In a scissor lift, the inner arm must carry a 40 mm pin that sticks out sideways, and the outer arm turns on it. We need the housing for that pin, to be welded into a 70.4 mm hole in the inner arm's 25 mm steel plate. Measured outward from the middle of that plate, the outer arm loads the pin at 55 mm with 51 kN, and its washer needs the space beyond 25 mm. Inward, pin and circlip together may reach 90 mm; they need 8.3 mm past the housing. The pin runs in bought composite bushes, 40 × 44 mm and 50 mm long. Movement is slow and the place is dry. Yearly need: 20.

The pin is a cantilever, so the housing has to resist tipping as well as load. In a single 50 mm bush, the 2.8 kN m of tipping would raise the edge pressure to about 195 MPa. I use two bushes with their middles 55 mm apart. The outer one then carries 103 kN, or 51 MPa over 40 × 50 mm, and the inner one 51 kN the other way.

That makes the boss 105 mm long, from 25 mm outside the plate's middle to 80 mm inside. The outside diameter is 70 mm. With a 44 mm bore the wall is 13 mm, and bending where the boss leaves the plate is about 77 MPa.

It is turned from S355 hollow bar with 0.8 mm chamfers, which also lead the bushes in. Welding pulls the bore, so it is turned to 43 mm at first, with its chamfers out to 45.6 mm so that 0.8 mm of them is left, then bored and reamed to the programmed 44 mm, H7, after welding, in line with its mate on the other arm.

CAD program (CadQuery, mm):

```python
"""Arm boss. z = 0 is its inner end, and z points outward; the middle of the arm's plate is at z = 80."""

import cadquery as cq

THRUST_T = 4
ARM_PLAY = 1  # at each thrust washer, for the welded frames; a frame that strays further gets washers from sheet 3 or 5 thick
PIN_BUSH_D = 44
ARM_BOSS_D = 70
LONG_BUSH_L = 50
SIDE_GAP = THRUST_T + ARM_PLAY
ARM_PITCH = LONG_BUSH_L + SIDE_GAP

ARM_BOSS_L = LONG_BUSH_L + ARM_PITCH
d = ARM_BOSS_D
bore = PIN_BUSH_D
length = ARM_BOSS_L
edge = 0.8

result = (
    cq.Workplane("XY")
    .circle(d / 2)
    .circle(bore / 2)
    .extrude(length)
    .edges("%CIRCLE")
    .chamfer(edge)
)
```
